Two magnetic home sensors watch the shoulder hubs of a small robot arm and need a holder. Heights are from the turntable's top; y is across the arm from its middle plane; x is from the shoulder axis, to the rear.
- Sensors: M5 x 0.5, 25 long, noses at x = 21.5, y = ±17.5, 52 high. Their gap must be adjustable.
- Support: the front edge of an upright plate at x = 36, with M3 threads at y = -4.2, 37 and 47 high.
- Arm plates move at y = ±25.
- The shoulder axis is 58 high. A crank 16 wide turns on it at about y = 6 and works down to 19° above level. If it overruns, the holder must stop it before 10° above level, at up to 530 N.
- 300 a year, indoors.

The holder is a plain bar across the arm, and a stop as well. I laser-cut it from 4.76 mm 6061-T6 and drill and tap it in a jig.

It is 46 wide, which leaves 2 mm to the arm plates on each side, and reaches from 32 to 57 high. Its top front edge lies 31 mm behind the shoulder axis and 1 below it. The crank's lower edge meets it at 13° above level, clear of the working range and before the limit.

The sensors screw into fine threads through the bar, so turning them sets the gap; a nut then locks each one. Two 3.4 mm holes take the screws into the support. The crank lands 10 mm to one side of these, so 530 N also twists the bar with 5.3 N m. Over the 10 mm between the screws that is another 530 N on each, which M3 stainless screws bear in shear.

The part in build123d (millimetres):

```python
"""Sensor bar. Holds the home sensors behind the two hubs. Here x is across the arm from its middle plane (y in the brief),
y is the height from the turntable's top, and z runs to the rear from the bar's front face."""

from build123d import *

def grid(xs, ys):
    return [(x, y) for x in xs for y in ys]


THICK = 7.94
MID = 4.76
CLEARANCE = {2.5: 2.9, 3: 3.4, 4: 4.5, 5: 5.5}
GAP = 1  # between neighbouring links
SENSOR_D = 5
TRIANGLE_IN = MID / 2 + GAP  # a link's inner face, from the arm's middle plane toward the brief's -y
TRIANGLE_OUT = TRIANGLE_IN + MID
ANCHOR_Y = THICK / 2 - TRIANGLE_OUT
BAR_W = 46
BAR_Z = (32, 57)
BAR_SCREWS = (37, 47)
BAR_SENSORS = grid((-17.5, 17.5), (52,))


def through(diameter, points):
    with Locations(*points):
        Hole(diameter / 2)


with BuildPart() as bar:
    with BuildSketch():
        with Locations((0, sum(BAR_Z) / 2)):
            RectangleRounded(BAR_W, BAR_Z[1] - BAR_Z[0], 3)
    extrude(amount=MID)
    through(SENSOR_D, BAR_SENSORS)
    through(CLEARANCE[3], grid((ANCHOR_Y,), BAR_SCREWS))

result = bar.part
```
